A dome lidar has to come off a survey drone quickly and go back in the same place. This bracket stays on the lidar.

- Datum: the lidar's axis and its underside.
- Lidar: 65 mm square, 265 g, with four M3 threads 5 mm deep at (±24, ±18). It gives off 6.5 W, partly through its base.
- Craft: four M3 standoffs at (±37, ±28), with their tops 3 mm below the datum. A deck lies 6 mm below those tops.
- The screws into the standoffs must be reached from above with the lidar in place.
- A hard landing loads the lidar with six times its weight.
- Propeller tips pass 76 mm from the axis; stay within 70.
- 100 a year, dry air.

Heat and access decide this part. A 3 mm aluminium plate fills the height between standoffs and lidar, and spreads the lidar's heat, which a plastic plate would hold in. It is laser cut flat, with no bends, then tumbled and anodised.

The body is 62 x 52 mm, under the lidar. Four lobes, 10 mm wide, run out at 45 degrees to the standoffs. There the screw heads clear the lidar's sides by about 1.6 mm, so a key reaches them from above. The lidar's own screws go in from below, and their heads fit in the 6 mm over the deck.

In a landing each corner carries 265 g x 6 / 4 = 3.9 N, about 16 mm from the lidar's screw. That is 64 N mm, or some 4 MPa in a lobe.

A 36 mm square window with 8 mm corners takes weight out of the middle. Each lobe ends in a spare 3.2 mm hole.

The part in build123d (millimetres):

```python
"""Lidar mount. It also spreads the lidar's heat. The outer holes are spare.

The origin is on the lidar's axis, on the plate's underside; the lidar's underside is at z = 3.
"""

from build123d import *

M3_CLEAR = 3.2
QUADRANTS = ((1, -1), (-1, -1), (-1, 1), (1, 1))
LIDAR_HOLES = [(24 * sx, 18 * sy) for sx, sy in QUADRANTS]
MOUNT_T = 3
MOUNT_W = 62
MOUNT_LOBE_W = 10
MOUNT_WINDOW = (36, 36, 8)
MOUNT_HOLES = [(37 * sx, 28 * sy) for sx, sy in QUADRANTS]
MOUNT_EARS = [(43 * sx, 34 * sy) for sx, sy in QUADRANTS]

with BuildPart() as mount:
    with BuildSketch() as plan:
        Rectangle(MOUNT_W, MOUNT_W - MOUNT_LOBE_W)
        for (x, y), hole in zip(MOUNT_EARS, MOUNT_HOLES):
            SlotCenterPoint((3 * hole[0] - 2 * x, 3 * hole[1] - 2 * y), (x, y), MOUNT_LOBE_W)
        fillet([v for v in plan.vertices() if abs(v.X) < MOUNT_W / 2 + 0.01], 4)
        RectangleRounded(*MOUNT_WINDOW, mode=Mode.SUBTRACT)
        with Locations(*LIDAR_HOLES, *MOUNT_HOLES, *MOUNT_EARS):
            Circle(M3_CLEAR / 2, mode=Mode.SUBTRACT)
    extrude(amount=MOUNT_T)

result = mount.part
```
